Behind the coils of a servo motor lies a plastic ring with grooves. This conductor lies in the innermost groove and joins one phase's lead to its two pairs of coils. Heights count from the groove's floor, angles anticlockwise as seen from the open side.

- Groove: radius 42.4 mm, 1 mm wide at its floor, 4.6 mm deep. Other conductors lie in grooves 3.2 mm apart.
- The sector from 90° to 121.5° is taken by a socket and can't be crossed.
- The phase lead, 1.25 mm² stranded, arrives at 158°.
- Coil wires of 0.76 mm arrive at 5° and 185°.
- All three come in radially above the ring, with their undersides at 6.2 mm, and are soldered there.
- Current: 6.6 A continuous at stall, 36 A for short peaks.
- One a motor, 6,000 a year.

Going the long way round the socket, the conductor runs from 158° through 185° to 5°, an arc of about 212° with its end tabs. Copper strip, blanked flat with its tabs and then rolled, makes that in one piece with no joints of its own.

The strip stands on edge, 0.6 mm thick and 2.5 mm high. Its 1.5 mm² carries 6.6 A at 4.4 A/mm². On edge it fits the 1 mm groove and lies 2.1 mm below the top of the ribs, which lengthens the path to the neighbouring conductors.

At each wire a tab rises to 8 mm, so the joint stands in the open, where an iron reaches it. The tab ends in a fork, 1.8 mm deep, whose floor is at the wire's 6.2 mm. The slots are 0.8 mm wide for coil wire and 1.6 mm for the stranded lead, between prongs of 1.4 mm. The fork holds the wire while it is soldered.

The part in FreeCAD (millimetres):

```python
"""U bar."""

import math
import FreeCAD as App
import Part
from FreeCAD import Vector

teeth = 12
bar_t = 0.6
bar_h = 2.5
bar_r = {"U": 42.4, "V": 45.6, "W": 48.8, "Star": 52}
tab_h, prong_w, fork_depth, coil_fork_w, feed_fork_w = 8, 1.4, 1.8, 0.8, 1.6
tap_angle = 10
coil_pairs = ["U", "V", "W", "U", "V", "W"]  # two neighbouring teeth each, wound against each other
feed_angles = {"U": 158, "V": 45, "W": 172}
ring_gap = (90, 121.5)  # no bar crosses this sector, where the socket lies
tooth_angle = 360 / teeth
slot_angles = [(k + 0.5) * tooth_angle for k in range(teeth)]


def coil_taps():
    """(angle, bar) for both ends of each pair of coils. Every other pair is wound the other way round."""
    return [(middle + side * tap_angle, bar) for middle, phase in zip(slot_angles[::2], coil_pairs) for side, bar in ((-1, phase), (1, "Star"))]


def bar_forks(name):
    """(angle, width) of a bar's forks, in their order from the ring's gap on."""
    forks = [(angle, coil_fork_w) for angle, bar in coil_taps() if bar == name] + [(angle, feed_fork_w) for bar, angle in feed_angles.items() if bar == name]
    return sorted((angle + 360 * (angle < ring_gap[1]), width) for angle, width in forks)


def bar_ends(name):
    """A bar ends flush with its first and last tabs."""
    forks = bar_forks(name)
    return [angle + way * math.degrees((width / 2 + prong_w) / bar_r[name]) for (angle, width), way in ((forks[0], -1), (forks[-1], 1))]


name = "U"

r, (start, end) = bar_r[name], bar_ends(name)


def strip(start, end, bottom, top, thickness):
    inner, outer = r - thickness / 2, r + thickness / 2
    profile = Part.Face(Part.makePolygon([
        Vector(inner, 0, bottom),
        Vector(inner, 0, top),
        Vector(outer, 0, top),
        Vector(outer, 0, bottom),
        Vector(inner, 0, bottom),
    ]))
    solid = profile.revolve(Vector(0, 0, 0), Vector(0, 0, 1), end - start)
    solid.rotate(Vector(0, 0, 0), Vector(0, 0, 1), start)
    return solid


part = strip(start, end, 0, tab_h, bar_t)
forks = bar_forks(name)

# lower the bar between neighbouring tabs
for (angle, width), (next_angle, next_width) in zip(forks, forks[1:]):
    tab_end = angle + math.degrees((width / 2 + prong_w) / r)
    next_tab = next_angle - math.degrees((next_width / 2 + prong_w) / r)
    part = part.cut(strip(tab_end, next_tab, bar_h, tab_h + 1, 3 * bar_t))

for angle, width in forks:
    fork = math.degrees(width / r)
    part = part.cut(strip(angle - fork / 2, angle + fork / 2, tab_h - fork_depth, tab_h + 1, 3 * bar_t))

result = part
Part.show(result)
```
